Under a robot vacuum, a removable guard holds the brush roller in and carries a hinged scraper frame. In mm: x to the left and y rearward of the body's centre, z from the floor.

- Recess: x −85.5 to 97.5, y −19.5 to 44.5, in a floor from z 10 to 12.5. A flange at z 12.5 seals against the guard. It has openings in front at x −72.5, 7 and 86.5, 13 wide, and behind at x −53 and 57, 17 wide, and one round the roller's end cap, y 1.3 to 12.7 and out to x 95.4.
- Frame: x −80 to 84, y −13.7 to 35.2, on 2 mm pins at y −11.8, z 9.9. At rest its underside is at z 6.2, and it bears on the guard with two lugs near its rear, which reach out to x −82.9 and 86.9 at z 8.
- The roller's axis is y 7, z 19. Hold its 11 mm square end cap, x 81.6 to 90.5, up and endways. At the other end clear a boss 23 across.
- Stay 3.5 above the floor; ride over 5 mm strips.
- Opened weekly, without tools.
- 100,000 a year.

Weekly opening decides the fastening. Three hooks in front reach 2 mm over the chassis floor, and two spring latches close the rear, so the guard tilts in.

A straight latch tongue would be only about 7.5 mm long. Bent by the 0.75 mm of its barb, at 1.3 mm thick, it would strain 1.5 × 1.3 × 0.75 / 7.5² = 2.6%, too much for ABS in repeated use. The latches are therefore folded: they rise to 20.8 mm and come down again, which makes the spring far longer.

The body is an ABS moulding, an open frame with 1.6 mm outer walls. Its underside lies at 4 mm and ramps up to 8.3 mm at the front edge, to ride over strips. An inner rim carries the resting scraper frame, and lugs hold its pins in 1.92 mm holes.

Two ribs support the roller's cap from below and from the end. A saddle clears the boss. The hooks and latches need no slides; two side pins form the hinge holes.

The model, in CadQuery:

```python
"""Guard."""

import math
import cadquery as cq

DRAFT = 0.6  # degrees
WALL = 2.5
SIDES = (1, -1)  # left, right
BELLY = 10
ROLLER_Y = 7
ROLLER_Z = 19
NOSE_X, NOSE_W, NOSE = (-72.5, 7, 86.5), 12, 2  # the guard's three front hooks, and their reach over the floor
GUARD_X, GUARD_Y, GUARD_Z = (-85.5, 97.5), (-19.5, 44.5), 4
INNER_X, INNER_Y, INNER_Z = (-81.3, 85.3), (-15, 36.5), 6.2
FRAME_GAP = 1.3
FRAME_HINGE = (-11.8, 9.9)
HINGE_PIN = (2, 8)  # diameter and length of the scraper frame's pins
LATCH_X, LATCH_W = (-53, 57), 15
FLOOR = BELLY + WALL
DRIVE_X = -85.3  # inboard face of the roller gearbox


def prism(xs, ys, z0, z1, r=0, grow=0.0):
    """A block over the ranges xs and ys at z0, moved outward by grow, narrowing toward z1 by the draft."""
    profile = cq.Sketch().rect(xs[1] - xs[0] + 2 * grow, ys[1] - ys[0] + 2 * grow)
    if r:
        profile = profile.vertices().fillet(r + grow)
    plane = cq.Plane(
        origin=((xs[0] + xs[1]) / 2, (ys[0] + ys[1]) / 2, z0),
        xDir=(1, 0, 0),
        normal=(0, 0, math.copysign(1, z1 - z0)),
    )
    return cq.Workplane(plane).placeSketch(profile).extrude(abs(z1 - z0), taper=DRAFT)


def prism_x(points, x0, x1):
    """A straight prism along x, from corners (y, z)."""
    return cq.Workplane("YZ", origin=(x0, 0, 0)).polyline(points).close().extrude(x1 - x0)


def about(x, w):
    """The range of width w centred on x."""
    return x - w / 2, x + w / 2


CAP_X = (81.6, 90.5)
CAP_W = 11


def guard_level(z, front, grow=0.0):
    """All that lies above a face at height z that ramps up to the guard's front edge."""
    return prism_x([(GUARD_Y[0] - 1, front + grow), (-1, z + grow), (60, z + grow), (60, 30), (GUARD_Y[0] - 1, 30)], -100, 110)


FRAME_X = (INNER_X[0] + FRAME_GAP, INNER_X[1] - FRAME_GAP)


def guard_pin_hole(x, s):
    """Seat of a scraper frame's pin, and the way to it through the guard's wall."""
    d = HINGE_PIN[0] - 0.08
    section = [(0, -30), (d / 2 + 0.3, -30), (d / 2 + 0.3, 0), (d / 2, 0.3), (d / 2, 5), (0, 5)]  # (r, depth inboard)
    return (
        cq.Workplane("XY", origin=(x + s * 5.1, *FRAME_HINGE))
        .polyline([(-s * depth, r) for r, depth in section])
        .close()
        .revolve(360, (0, 0), (1, 0))
    )


def make_guard():
    top, (y0, y1) = FLOOR - 0.05, (GUARD_Y[0] + 0.3, GUARD_Y[1] - 0.3)
    plan = (GUARD_X[0] + 0.3, GUARD_X[1] - 0.3), (y0, y1)

    guard = prism(*plan, top, 2, r=2).intersect(guard_level(GUARD_Z, 8.6))
    guard = guard.cut(prism(*plan, top, 2, r=2, grow=-1.6).intersect(guard_level(GUARD_Z, 8.6, 1.8)))

    # the scraper frame's rear lugs rest on this rim
    rim = prism(INNER_X, INNER_Y, 2, 12, grow=1.6).intersect(guard_level(GUARD_Z, 8.6, 1))
    guard = guard.union(rim.cut(guard_level(INNER_Z, 8.7, 1.8)))
    # shuts the suction off from the latches
    guard = guard.union(prism((GUARD_X[0] + 1, GUARD_X[1] - 1), (INNER_Y[1] - 0.1, INNER_Y[1] + 1.5), 5, top))
    guard = guard.cut(prism(INNER_X, INNER_Y, 2, FLOOR, r=0.5))

    # lugs of its hinge, 4.6 x 4.4 at the top
    spread = (top - 5) * math.tan(math.radians(DRAFT))
    for x, s in zip(FRAME_X, (-1, 1)):
        lug = prism(about(x + s * 2.6, 4.6), about(FRAME_HINGE[0], 4.4), 5, top, grow=spread)
        guard = guard.union(lug.intersect(guard_level(INNER_Z, 8.7)))

    # ribs that hold the roller's cap up and endways; a saddle under the bearing's boss
    guard = guard.union(prism((87.6, 89.6), about(ROLLER_Y, 8), 5, ROLLER_Z - CAP_W / 2))
    guard = guard.union(prism((CAP_X[1] - 0.05, CAP_X[1] + 2), about(ROLLER_Y, 8), 5, ROLLER_Z))
    saddle = (
        cq.Workplane("YZ", origin=(DRIVE_X - 1, ROLLER_Y, ROLLER_Z))
        .circle(23.4 / 2)
        .extrude(FRAME_X[0] - DRIVE_X + 1)
    )
    guard = guard.cut(saddle)
    for x, s in zip(FRAME_X, (-1, 1)):
        guard = guard.cut(guard_pin_hole(x, s))

    for x in LATCH_X:  # two folded spring latches behind
        guard = guard.cut(prism(about(x, LATCH_W + 3), about(y1 - 1, 5), 0, 20))
        fold = [(y1 - 5.2, 5), (y1 - 3.5, 5), (y1 - 3.3, 19.4), (y1 - 1.5, 19.4), (y1 - 1.3, 7.4), (y1, 7.4), (y1 - 0.2, 20.8), (y1 - 4.7, 20.8)]
        latch = (
            prism_x(fold, x - LATCH_W, x + LATCH_W)
            .edges("|X and >Z")
            .fillet(1.2)
            .intersect(prism(about(x, LATCH_W - 1), about(y1, 40), 5, 22))
        )
        guard = guard.union(latch)
        guard = guard.union(prism(about(x, LATCH_W - 2.4), about(y1 + 1, 3.6), 7.4, 9))
        barb = [(y1 - 1.2, FLOOR + 0.05), (y1 + 1.05, FLOOR + 0.05), (y1 + 1.05, FLOOR + 0.7), (y1 - 0.2, FLOOR + 2.9), (y1 - 1.2, FLOOR + 2.9)]
        for s in SIDES:
            guard = guard.union(prism_x(barb, x + s * (LATCH_W / 2 - 1), x + s * (LATCH_W / 2 + 0.7)))

    tip = GUARD_Y[0] - NOSE
    nose = [(y0 - 0.2, top - 1.5), (y0 + 1.5, top - 1.5), (y0 + 1.5, FLOOR + 0.8), (y0 + 0.6, FLOOR + 2), (y0, FLOOR + 2), (tip, FLOOR + 1.1), (tip, FLOOR + 0.1), (y0 - 0.2, FLOOR + 0.1)]
    for x in NOSE_X:
        guard = guard.union(prism_x(nose, *about(x, NOSE_W)))
    return guard


result = make_guard()
```
